A locating pin for a blank that comes down on a hardened steel binder, 60 mm thick.

- Datum: the binder's top face.
- The strip is 2 mm thick. It travels 45 mm above the face and must pass over the pin freely.
- On the way down, a slit 16 mm wide in the strip drops over the pin. It may arrive 4 mm off centre.
- When the strip lies on the face, it may be no more than 1 mm off.
- The pin's axis is 23 mm from the binder's edge.
- Side load: up to 500 N, at most 6 mm above the face.
- Oily, with steady rubbing. Two a year.

The pin has to catch a slit that is 4 mm off and leave it within 1 mm. Its land is therefore 14 mm in diameter, 1 mm a side inside the slit, and its tip only 7 mm, which still enters with 4.5 mm a side.

The land is 6 mm high, so the 2 mm sheet ends on a straight part. From there the pin tapers to its tip at 22 mm, with a 2 mm radius that cannot scratch the strip. That leaves 23 mm below the passing strip.

A 10 mm stem, 10 mm long, is pressed into the binder, and the head's shoulder sets the height. A small groove under the shoulder lets both be ground cleanly. There the stem is 9 mm thick: 500 N on a 6.5 mm lever gives 45 MPa.

O1 is turned, hardened and ground, because the sheet rubs on it every stroke.

The model, in FreeCAD:

```python
"""Gauge pin."""

import math

import FreeCAD as App
import Part
from FreeCAD import Vector

ROOT_R = 0.5  # inside corners and grinding reliefs of hardened pieces
STEM_D = 10
STEM_L = 10
PRESS_FIT = 0.03
STEM_LEAD = (0.5, 1.5)
GAUGE_PIN_D, GAUGE_PIN_TIP, GAUGE_PIN_H, GAUGE_PIN_LAND, GAUGE_PIN_R = 14, 7, 22, 6, 2


def grinding_relief(r, z):
    """A half-round groove where a ground diameter meets its shoulder."""
    return Part.Arc(
        Vector(r, 0, z - ROOT_R), Vector(r - ROOT_R, 0, z), Vector(r, 0, z + ROOT_R)
    ).toShape()


def outline(points):
    return Part.makePolygon([Vector(x, 0, z) for x, z in points]).Edges


# The rounded tip runs from the cone to the flat top
slope = math.atan2((GAUGE_PIN_D - GAUGE_PIN_TIP) / 2, GAUGE_PIN_H - GAUGE_PIN_LAND)
tip_x = GAUGE_PIN_TIP / 2 - GAUGE_PIN_R * math.tan((math.pi / 2 - slope) / 2)
tip_z = GAUGE_PIN_H - GAUGE_PIN_R
tip_start, tip_mid, tip_end = [
    (tip_x + GAUGE_PIN_R * math.cos(a), tip_z + GAUGE_PIN_R * math.sin(a))
    for a in (slope, (slope + math.pi / 2) / 2, math.pi / 2)
]
tip = Part.Arc(*[Vector(x, 0, z) for x, z in (tip_start, tip_mid, tip_end)]).toShape()

r, (lead, lead_l) = (STEM_D + PRESS_FIT) / 2, STEM_LEAD
stem = outline([(0, -STEM_L), (r - lead, -STEM_L), (r, lead_l - STEM_L), (r, -2 * ROOT_R)])
head = outline([(r, 0), (GAUGE_PIN_D / 2, 0), (GAUGE_PIN_D / 2, GAUGE_PIN_LAND), tip_start])
top = outline([tip_end, (0, GAUGE_PIN_H), (0, -STEM_L)])

profile = Part.Wire(stem + [grinding_relief(r, -ROOT_R)] + head + [tip] + top)
result = Part.Face(profile).revolve(Vector(0, 0, 0), Vector(0, 0, 1), 360)
Part.show(result)
```
